This cover closes the right side of a purifier's cabinet, where pump and tubes share the space with a mains compartment.

Datum: x from the cabinet's middle, y from its front, z from its lower edge.

- The chassis' walls end at x 115.
- Five towers end at x 131.5, each with a 2.7 mm hole for a 3.5 mm screw, at (y, z) = (78, 43), (242, 170), (74, 365), (231, 428) and (172, 246).
- The mains compartment's floor, wall and roof end at x 115, along z 268, y 164 and z 450. Spray must not pass there. A push-on foam seal is available: 4 mm wide, with a 1.0 mm slot and a 3 mm cushion to be pressed to 2 mm.
- Leads run at x 118 past the pump side.
- A neighbouring tank allows room to x 140.
- Flame-retardant; wiped with 70% ethanol.
- Quantity: 3,000 a year.

Sealing the mains compartment settles the inside of this cover. A rib follows the compartment's floor, wall and roof and ends at x 117, so the foam on it is pressed from 3 to 2 mm against the chassis. The rib is 1.2 mm thick at its edge, which grips in the 1.0 mm slot, and thickens by 0.5° of draft a side.

The cover must land on the towers, or its rim would set the foam's squeeze. Its edge therefore stops at x 115.4, 0.4 mm off the chassis. Five wells reach in to x 131.5 with 2.5 mm floors, and the screw heads sit in 4 mm recesses below the outer face at x 138.

Flame-retardant ABS, injection moulded at 2.5 mm, forms dish, rib and wells in one shot. The dish is 22.6 mm deep and leaves the leads free.

The part in CadQuery (millimetres):

```python
"""Side cover."""

from math import radians, tan
import cadquery as cq

MID, KNEE, KNEE_R = 239, 370, 120  # the side view is symmetric about MID; the facets begin at KNEE
FRONT_LEAN, BACK_LEAN = 20, 17
HALF = 138
CORNER_R = 40
PANEL_HALF = 115
PANEL_FRONT = 17
PANEL_TOP = 463.5
SEAM_Y = 55
SEAM = 0.4
DRAFT = 0.5
WALL = 2.5
BACK, BACK_KNEE = 268, 390
CHASSIS_TOP = 452
DRY_Y = 164
DRY_Z = 268
EDGE_SEAL_W = 4
CUSHION_SET = 2
COVER_RIB = 1.2
COVER_TOWERS, COVER_SEAT = [(78, 43), (242, 170), (74, 365), (231, 428), (172, 246)], 131.5


def rise(run, angle):
    return run * tan(radians(angle))


def turned(*points):
    """A solid about Z from (radius, z) corners."""
    return cq.Workplane("XZ").polyline(points).close().revolve(360, (0, 0, 0), (0, 1, 0)).val()


def side_view(front, back, top, back_knee, inset=0):
    """The long octagon that the cover shows from the side."""
    front, back, top = front + inset, back - inset, top - inset
    knee, back_knee = KNEE - rise(inset, FRONT_LEAN / 2), back_knee - rise(inset, BACK_LEAN / 2)
    upper = [(front, knee), (front + rise(top - knee, FRONT_LEAN), top),
             (back - rise(top - back_knee, BACK_LEAN), top), (back, back_knee)]
    points = upper + [(y, 2 * MID - z) for y, z in reversed(upper)]
    return cq.Sketch().polygon(points + points[:1]).vertices("<X or >X").fillet(KNEE_R - inset)


def round_flank(solid, back_radius, inset=0, edge=6):
    """Rounds the +x face of a solid: wide at the front, tighter at the back, top and bottom."""
    solid = solid.faces(">X").edges().filter(lambda e: e.Center().y < SEAM_Y).fillet(CORNER_R - inset)
    solid = solid.faces(">X").edges().sort(lambda e: e.Center().y)[-5:].fillet(back_radius - inset)
    return solid.faces("<Z or >Z").edges("not <X").fillet(edge - inset)


def side_form(inset=0):
    """The white shell of the right side, or the room inside it."""
    start, lean = PANEL_HALF - 25, 4
    grow = rise(PANEL_HALF - start, lean)
    height = HALF - inset - start
    size = (PANEL_FRONT - 4, BACK + grow, PANEL_TOP - 1 + grow, BACK_KNEE)
    form = (
        cq.Workplane("YZ", origin=(start, 0, 0))
        .placeSketch(
            side_view(*size, inset),
            side_view(*size, inset + rise(height, lean)).moved(cq.Location(cq.Vector(0, 0, height))),
        )
        .loft(ruled=True)
    )
    form = round_flank(form, 10, inset)
    below = cq.Workplane("YZ", origin=(PANEL_HALF + SEAM - inset, 0, MID)).rect(1000, 1000).extrude(-100)
    return form.cut(below)


def dry_line(width):
    """A strip along the edges of the mains compartment's floor, wall and roof."""
    side = lambda out: [(BACK, DRY_Z - out), (DRY_Y - out, DRY_Z - out), *[(y, CHASSIS_TOP - EDGE_SEAL_W / 2 + out) for y in (DRY_Y - out, BACK)]]
    return [*side(-width / 2), *reversed(side(width / 2))]


def at_towers(solid):
    """The solid at every screw well."""
    return (
        cq.Workplane("YZ", origin=(COVER_SEAT, 0, 0))
        .pushPoints(COVER_TOWERS)
        .eachpoint(lambda loc: solid.moved(loc), useLocalCoordinates=True)
    )


deep = HALF - COVER_SEAT

# a rib carries the seal of the mains compartment
rib_height = HALF - PANEL_HALF
rib = (
    cq.Workplane("YZ", origin=(PANEL_HALF + CUSHION_SET, 0, 0))
    .polyline(dry_line(COVER_RIB)).close()
    .workplane(offset=rib_height)
    .polyline(dry_line(COVER_RIB + 2 * rise(rib_height, DRAFT))).close()
    .loft(ruled=True)
)
cover = side_form().cut(side_form(WALL).cut(rib))

# screw wells
cover = cover.union(at_towers(turned((0, 0), (6.3, 0), (6.6, deep - 1), (0, deep - 1))))
cover = cover.cut(at_towers(turned((0, 0), (2, 0), (2, WALL), (4.3, WALL), (4.5, deep), (0, deep))))

result = cover
```
